At the front of each track of a small carrier an unpowered wheel turns the track round; four are made a year. The track has a 28 mm pitch, 12 mm rollers and guide horns 15.2 mm apart that reach 10 mm inside the pins. Its pins must run at 54.1 mm radius, as on the other wheels. Take the outer face of the outer bearing as datum. The track's middle plane lies 16 mm outboard and the side frame's face 2 mm outboard, with a 39.4 mm wide slot for whatever passes to the bearing. The 30 mm axle stands out 8 mm and has four M4 screw holes on a 19 mm circle. The bearing's inner ring is 34 mm outside and must be kept from moving outward. Expect up to 140 N from the track, grit and damp grass.

Pins at 54.1 mm radius on a 28 mm pitch make twelve seats. They have 6.8 mm radius for the rollers' 6 mm, which lets grit out and eases entry. This wheel only guides, so its teeth stop at 104 mm diameter, 2 mm short of the pins. At 14 mm thick it has 0.6 mm to each horn.

I print it in PETG on its outer face, with the boss upward and no support. Six pockets, 9 mm deep, leave a 5 mm web and 6 mm spokes and save up to 33 g.

The boss is 36 mm in diameter and clears the frame's slot by 1.7 mm. It ends in a 33.5 mm shoulder, so only the inner ring can touch it, and stops 0.2 mm short of that ring. The socket for the axle is 7.8 mm deep. The screws therefore draw the wheel onto the axle's whole end and don't squeeze the bearings.

CAD program (CadQuery, mm):

```python
"""Idler. z runs inward from the wheel's outer face; the brief's datum, the outer bearing's outer face, lies at z = 23."""

import math
import cadquery as cq

PITCH = 28
TEETH, WHEEL_D, WHEEL_T, WHEEL_GAP = 12, 104, 14, 7
PITCH_R = PITCH / 2 / math.sin(math.pi / TEETH)
SEAT_R, SEAT_LIFT, TOOTH_R = 6.8, 0.4, 1.5
BOLT_CIRCLE, BOSS_D, LAND_H = 19, 36, 0.6
POCKETS, POCKET_R, POCKET_DEEP, POCKET_FILLET, SPOKE = 6, (23, 41), 9, 3, 6  # inner face
AXLE_PILOT = 8
END_PLAY = 0.2
TRUSS_T = 18
BIG_BEARING = (30, 55, 13, 38, 36)  # 6006-2RS: bore, outside, width, inner ring, the shoulder that this bears on
SLIM_BEARING = (30, 42, 7, 34, 33.5)  # 6806-2RS
KEEPER_T = 3
SHOULDER = TRUSS_T - KEEPER_T - BIG_BEARING[2]
LEAD_IN = 0.5
SLIP = 0.2
CLEAR = {3: 3.4, 4: 4.5, 5: 5.5}


def wheel_disc(d):
    seats = (
        cq.Workplane("XY")
        .polarArray(PITCH_R + SEAT_LIFT, 0, 360, TEETH)
        .circle(SEAT_R)
        .extrude(WHEEL_T)
    )
    return cq.Workplane("XY").circle(d / 2).extrude(WHEEL_T).cut(seats).edges("|Z").fillet(TOOTH_R)


size = SLIM_BEARING

reach, disc = WHEEL_T + WHEEL_GAP + SHOULDER - END_PLAY, wheel_disc(WHEEL_D)

spokes = (
    cq.Workplane("XY")
    .polarArray(WHEEL_D / 4, 0, 360, POCKETS)
    .rect(WHEEL_D / 2, SPOKE)
    .extrude(WHEEL_T)
)
pockets = (
    cq.Workplane("XY", origin=(0, 0, WHEEL_T))
    .circle(POCKET_R[1])
    .circle(POCKET_R[0])
    .extrude(-POCKET_DEEP)
    .cut(spokes)
    .edges("|Z")
    .fillet(POCKET_FILLET)
)

wheel = (
    disc.cut(pockets)
    # boss and bearing land
    .faces(">Z").workplane(origin=(0, 0, 0))
    .circle(BOSS_D / 2).extrude(reach - LAND_H - WHEEL_T)
    .faces(">Z").workplane(origin=(0, 0, 0))
    .circle(size[4] / 2).extrude(LAND_H)
    # axle seat with a lead-in
    .faces(">Z").workplane(origin=(0, 0, 0))
    .hole(size[0] + SLIP, AXLE_PILOT - END_PLAY)
    .faces(">Z").edges(cq.selectors.RadiusNthSelector(0)).chamfer(LEAD_IN)
    # bolt holes
    .faces(">Z").workplane(origin=(0, 0, 0))
    .polarArray(BOLT_CIRCLE / 2, 45, 360, 4)
    .hole(CLEAR[4])
)

result = wheel
```
